Two beams stiffen the deck of a wheeled chiller between its castors. Both are to be one part.
- The deck is a 3 mm steel tray, open below, 704 mm wide and 42 mm deep inside. The beams cross it 188 mm before and behind its middle.
- The tray's sides have a 4.2 mm rivet hole on each beam's centre line, 18 mm under the deck's lower face.
- Tabs of the side panels hang through the deck above the beams' ends, 17 to 19 mm from the tray's sides, and reach up to 10.8 mm below the deck.
- Above the front beam, a compressor bolt is tightened from below: M8, 13 mm across flats, 14.5 mm forward of the beam's centre line and 262 mm from mid-width toward the service side.
- Load: up to half of 278 kg on each beam, spread over its length.
- 800 a year.

Each beam may take 1,364 N over a 704 mm span, which is 1,364 × 704 / 8 = 120 N·m. I fold it from 2 mm galvanised sheet as a channel 72 mm wide and 35 mm high, open toward the deck. By itself it sees about 93 MPa; welded along the deck it becomes a closed box and sees less. It ends 7 mm above the tray's lower edge, so nothing hangs out to catch a sill.

The ends are folded up too, and lie flat against the tray's sides for the rivets, which place the beam before welding.

At each end the upper 12 mm is cut away over 29 mm. The longest panel tab reaches 10.8 mm down and would otherwise strike the beam.

A 24 mm hole lets a socket through to the compressor's bolt. The rear beam has no use for it, but one cutting pattern then serves both places.

CAD program (CadQuery, mm):

```python
"""Cross beam. Stitch welded under the deck, riveted through the base's sides

z = 0 is the beam's underside, 35 mm below the deck's lower face; -x is forward, -y the service side.
"""

import math
import cadquery as cq


def polar(radius, angle, about=(0, 0)):
    return (about[0] + radius * math.cos(math.radians(angle)), about[1] + radius * math.sin(math.radians(angle)))


RIVET_HOLE = 4.2
WIDTH = 710
SIDE = WIDTH / 2
BRACKET_T = 2
BASE_T = 3
CASTOR_H, BASE_H = 105, 45
DECK = CASTOR_H + BASE_H
BEAM_X, BEAM_W, BEAM_H, BEAM_RIVET_Z = 188, 72, 35, 129
BEAM_NOTCH, SPANNER_HOLE = (64, 24), 24
COMPRESSOR = (-234, -100)
FOOT_R = 165
FOOT_ANGLES = range(-79, 281, 120)
COMPRESSOR_FEET = [polar(FOOT_R, a, about=COMPRESSOR) for a in FOOT_ANGLES]


def folded(span, run, depth, t):
    """A channel along Y, open at the top, bent to an inside radius of one thickness."""
    outside = (
        cq.Workplane("XY")
        .box(span, run, depth, centered=(True, True, False))
        .edges("|Y and <Z")
        .fillet(2 * t)
    )
    inside = (
        cq.Workplane("XY", origin=(0, 0, t))
        .box(span - 2 * t, run, depth, centered=(True, True, False))
        .edges("|Y and <Z")
        .fillet(t)
    )
    return outside.cut(inside)


def tray(length, width, depth, t):
    """A sheet on z = 0 with four flanges folded up, and relieved corners."""
    sides = folded(length, width - 4 * t, depth, t)
    ends = folded(width, length - 4 * t, depth, t).rotate((0, 0, 0), (0, 0, 1), 90)
    return sides.union(ends)


# room for the panels' tabs
notches = (
    cq.Workplane("YZ")
    .pushPoints([(-SIDE, BEAM_H), (SIDE, BEAM_H)])
    .rect(*BEAM_NOTCH)
    .extrude(BEAM_W, both=True)
)
rivet_holes = (
    cq.Workplane("XZ")
    .center(0, BEAM_RIVET_Z - DECK + BASE_T + BEAM_H)
    .circle(RIVET_HOLE / 2)
    .extrude(WIDTH, both=True)
)
foot_x, foot_y = COMPRESSOR_FEET[0]
spanner_hole = (
    cq.Workplane("XY")
    .center(foot_x + BEAM_X, foot_y)
    .circle(SPANNER_HOLE / 2)
    .extrude(5, both=True)
)

result = (
    tray(BEAM_W, WIDTH - 2 * BASE_T, BEAM_H, BRACKET_T)
    .cut(notches)
    .cut(rivet_holes)
    .cut(spanner_hole)
)
```
